Six vertical leads in a transformer, three of them at the 35 kV line end, have to be steadied where they pass the earthed steel clamps of the core, which takes 600 holders a year. Taking the lead's axis as datum, the lead wears a paper sleeve of 21.9 mm diameter, the clamp's flat top begins 44 mm away, and two M10 threads for bolts 35 mm long lie 80 mm away and 60 mm apart in its 12 mm flange. The holder works in oil at up to 100 °C under steady vibration; in a short circuit, leads 440 mm apart repel each other with about 2 × 10⁻⁷ × 7,600²/0.44 = 26 N per metre.

Insulation matters more than strength here, since the short-circuit force is only some tens of newtons. A steel bracket would bring earth right up to a 35 kV lead. Densified wood insulates in hot oil and is stiff enough to reach out from the clamp.

The cleat is a plain block, 145 × 100 × 25 mm, sawn and drilled. A 22 mm hole fits closely round the sleeve, with 19 mm of wood beyond it and 39 mm on each side. Two 11 mm holes take the bolts, whose centres are 85 mm from the lead's axis. The block rests on 71 mm of the clamp's top, so it cannot rock about the bolts.

With 25 mm of thickness, a 35 mm bolt still has 10 mm in the 12 mm flange. The same block suits all six leads, and sawing with three drilled holes needs no mould at 600 a year.

CAD program (OpenSCAD, mm):

```openscad
// Lead cleat.

$fn = 96;

CLEAR_10 = 11;  // clearance hole
BUSHING_Y = 250;
LUG_REACH = 30;
ROD_Y = 200;
LEAD_Y = BUSHING_Y + LUG_REACH;
SLEEVE_D = 22;
CLEAT_T = 25;
CLEAT_W = 100;
CLEAT_PITCH = 60;

CLEAT_HOLES = [[-CLEAT_PITCH / 2, ROD_Y - LEAD_Y], [CLEAT_PITCH / 2, ROD_Y - LEAD_Y]];

// Cuts (diameter, points) rows from the child outline.
module cut_holes(holes) {
    difference() {
        children();
        for (row = holes, p = row[1])
            translate(p) circle(d = row[0]);
    }
}

function corners(x0, x1, y0, y1) = [[x0, y0], [x1, y0], [x1, y1], [x0, y1]];

module plate(points, t, holes = []) {
    linear_extrude(height = t)
        cut_holes(holes) polygon(points);
}

module lead_cleat() {
    plate(corners(-CLEAT_W / 2, CLEAT_W / 2, ROD_Y - LEAD_Y - 35, 30), CLEAT_T,
          [[SLEEVE_D, [[0, 0]]], [CLEAR_10, CLEAT_HOLES]]);
}

lead_cleat();
```
